Three caps close the inlet-valve ports of a pressure-washer pump's brass head, and each must hold its valve cartridge down on its seat. From the port's face inward, there is a 19 mm counterbore 2.2 mm deep for a 16 x 1.5 mm O-ring, then an M18 x 1 thread to 10.5 mm; the cartridge's top lies 9 mm down, with a 5 mm stub in its middle that stands 3.5 mm higher. Pressure under the cap swings between suction and 190 bar at 1750 cycles a minute. Mechanics remove it to change valves, the ports are 34 mm apart, and the yearly need is 60,000.

At 190 bar the 19 mm counterbore puts 5.4 kN on the cap, once a turn. About 6 mm of M18 thread takes it; counting half the cylinder at 17 mm diameter as metal, that is 33 MPa in shear, modest for brass. So I turn the cap from free-cutting brass bar and mill the hexagon.

The shank is 9 mm long and ends exactly on the cartridge. A recess 5.5 mm wide and 4 mm deep clears the stub. Under the flange a 16.6 mm neck leaves 1.2 mm for the O-ring, which squeezes it by a fifth.

The flange is 22.5 mm across and 3 mm thick, and covers the counterbore. The hexagon is 17 mm across flats and 8.5 mm high, a firm hold for a socket, with room between caps at 34 mm pitch.

CAD program (OpenSCAD, mm):

```openscad
// Inlet cap.

$fn = 96;

RELIEF = 2.2;  // thread reliefs, which also hold the O-rings of the ports
FRONT_Y = -42;
VALVE_H = 13;
STUB_RECESS = [5.5, 4];  // in the valve caps, over the stub by which pliers draw the valve
INLET_FLOOR = -20;
eps = 0.01;

// The waste around a hexagon, to be cut from a round piece.
module flats(across, z0, z1) {
    translate([0, 0, z0])
        linear_extrude(z1 - z0)
            difference() {
                circle(r = across);
                circle(d = across / cos(30), $fn = 6);
            }
}

// Corners of a fine thread that hangs under z = 0, with its relief.
function threaded_end(d, length) = [
    [d / 2 - 0.7, -length], [d / 2, 0.7 - length], [d / 2, -RELIEF], [d / 2 - 0.7, -RELIEF], [d / 2 - 0.7, 0]
];

module cap(thread, length, flange, flange_t, across, height, recess) {
    corner = across * 0.565;
    difference() {
        rotate_extrude()
            polygon([
                [0, -length], each threaded_end(thread, length),
                [flange / 2, 0], [flange / 2, flange_t - 0.5], [flange / 2 - 0.5, flange_t], [corner, flange_t],
                [corner, height - 0.8], [across / 2 - 0.2, height], [0, height]
            ]);
        flats(across, flange_t, height + eps);
        translate([0, 0, -length - eps])
            cylinder(d = recess[0], h = recess[1] + eps);
    }
}

cap(
    thread = 18,
    length = INLET_FLOOR - FRONT_Y - VALVE_H,
    flange = 22.5,
    flange_t = 3,
    across = 17,
    height = 11.5,
    recess = STUB_RECESS
);
```
